This shaft takes a robot's wheel torque, 180 N m at peak, from a reducer to the hub. Positions run from the motor-side fork leg's inner face. The reducer's carrier has a 25 mm bore from 99.5 to 126 mm, with two keyways for 8 × 7 keys. A 25 mm double-row bearing sits from 127.4 to 148 and is held by a DIN 471 circlip. A 30 mm lip seal runs from 150 to 157. The wheel hub, bore 32 mm with two keyways for 10 × 8 keys, sits from 162 to 201, clamped by a KM6 nut (M30 × 1.5, 7 mm) on thread locker. A flange bearing of 25 mm bore ends at 256.8. Worst bending is 190 N m at the bearing's wheel side and 205 N m at the hub's inner end. Mud outside; 24 a year.

Everything must slide on from an end, so diameters step down both ways from a 39 mm collar at 158 to 162 mm, against which the nut clamps the hub. Outward come the 32 mm seat, the M30 thread and a 25 mm end that the nut passes over. Inward come the 30 mm seal track, the 25 mm bearing seat with its circlip groove, and the reducer's end.

I turn it from C45, mill the keyways and grind the seats. At the bearing, 190 N m of bending and the peak torque together give 160 MPa. That leaves out the notch of the corner at 148 mm, where the bending reverses with every turn. With the 0.2 mm that a tool leaves, the bending's 124 MPa would peak near 440; a 0.8 mm radius brings that to about 280, and clears the bearing's corner.

The bearing's shoulder has a chamfer of only 0.3 mm. One of 1 mm would end the face at 28 mm diameter, while the ring's own corner of 1 to 1.5 mm reaches 27 to 28 mm, so the ring would have 0.5 mm to sit on at best and nothing at worst. The 0.3 mm leaves 0.7 mm at worst, but is too small to lead the seal on. A fitting sleeve therefore carries the seal's lip over the edge, and comes off the inward end before the bearing goes on.

Between the hub's keyways, counting only the 22 mm core, 205 N m and the torque give 246 MPa.

A single 8 × 7 × 22 key would press on the carrier with 14.4 kN over 14 × 3 mm, or 343 MPa. Two opposite keys halve that, and the hub has two as well. A relief of 27.7 mm ends the thread. Zinc protects the rest, with the seats masked.

CAD program (CadQuery, mm):

```python
"""Wheel shaft."""

import cadquery as cq

BOTH = (-1, 1)
TIGHT = 0.005  # on the radius of a ball bearing's pressed seat; roller bearings take twice as much
NOSE_END = 157
HUB_Z = 162
HUB_END = 201
SHAFT_END = 258
OUTPUT_BEARING_Z, OUTPUT_BEARING_W = 127.4, 20.6  # the two rows of a 3205 make drive and wheel shaft one stiff axle from one fork leg to the other
HUB_SEAT = 32
HUB_COLLAR = 39
HUB_THREAD = 30
HUB_RELIEF, HUB_THREAD_END = (27.7, HUB_END - 4, HUB_END - 1), HUB_END + 10  # the relief's diameter and ends
WHEEL_KEYS = [(8, 7, 22, 113, 8.5), (10, 8, 32, 179.5, 11)]  # each stands twice
HUB_LIP_D = 30  # shaft diameter
CIRCLIP_GROOVE = 23.9  # groove diameter
CIRCLIP_SLOT = 1.3  # groove width
SHOULDER_R = 0.8  # in the bearing seat's inner corner; the ring's own corner is at least 1
SHOULDER_EDGE = 0.3  # chamfer of the bearing's shoulder; a fitting sleeve carries the seal's lip over it


def keyways(keys, side):
    """Round-ended keyways in one side of a shaft along z."""
    cutters = cq.Workplane()
    for w, h, length, middle, floor in keys:
        plane = cq.Plane(origin=(0, side * floor, middle), xDir=(0, 0, 1), normal=(0, side, 0))
        cutters = cutters.add(cq.Workplane(plane).slot2D(length, w).extrude(h))
    return cutters.combine()


def make_wheel_shaft():
    shoulder, track, seat, (relief, seat_end, start) = OUTPUT_BEARING_Z + OUTPUT_BEARING_W, HUB_LIP_D / 2 - TIGHT, HUB_SEAT / 2 - 0.01, HUB_RELIEF
    groove = OUTPUT_BEARING_Z - CIRCLIP_SLOT
    bearing_seat = 12.5 + TIGHT
    profile = [
        (0, 100),
        (12.49 - 0.8, 100),
        (12.49, 100 + 0.8),
        (12.49, groove),
        (CIRCLIP_GROOVE / 2, groove),
        (CIRCLIP_GROOVE / 2, OUTPUT_BEARING_Z),
        (12.49, OUTPUT_BEARING_Z),
        (bearing_seat, OUTPUT_BEARING_Z + 1),
        (bearing_seat, shoulder),
        (track - SHOULDER_EDGE, shoulder),
        (track, shoulder + SHOULDER_EDGE),
        (track, NOSE_END + 1),
        (HUB_COLLAR / 2 - 0.3, NOSE_END + 1),
        (HUB_COLLAR / 2, NOSE_END + 1.3),
        (HUB_COLLAR / 2, HUB_Z - 0.3),
        (HUB_COLLAR / 2 - 0.3, HUB_Z),
        (seat, HUB_Z),
        (seat, seat_end - 0.5),
        (seat - 0.5, seat_end),
        (relief / 2, seat_end),
        (relief / 2, start),
        (HUB_THREAD / 2, start),
        (HUB_THREAD / 2, HUB_THREAD_END - 1),
        (HUB_THREAD / 2 - 1, HUB_THREAD_END),
        (12.49, HUB_THREAD_END),
        (12.49, SHAFT_END - 1),
        (12.49 - 1, SHAFT_END),
        (0, SHAFT_END),
    ]
    shaft = (
        cq.Workplane("XZ")
        .polyline(profile)
        .close()
        .revolve(360, (0, 0, 0), (0, 1, 0))
        .edges("%CIRCLE")
        .filter(lambda e: abs(e.Center().z - shoulder) < 0.01 and abs(e.radius() - bearing_seat) < 0.01)
        .fillet(SHOULDER_R)
    )
    for s in BOTH:
        shaft = shaft.cut(keyways(WHEEL_KEYS, s))
    return shaft


result = make_wheel_shaft()
```
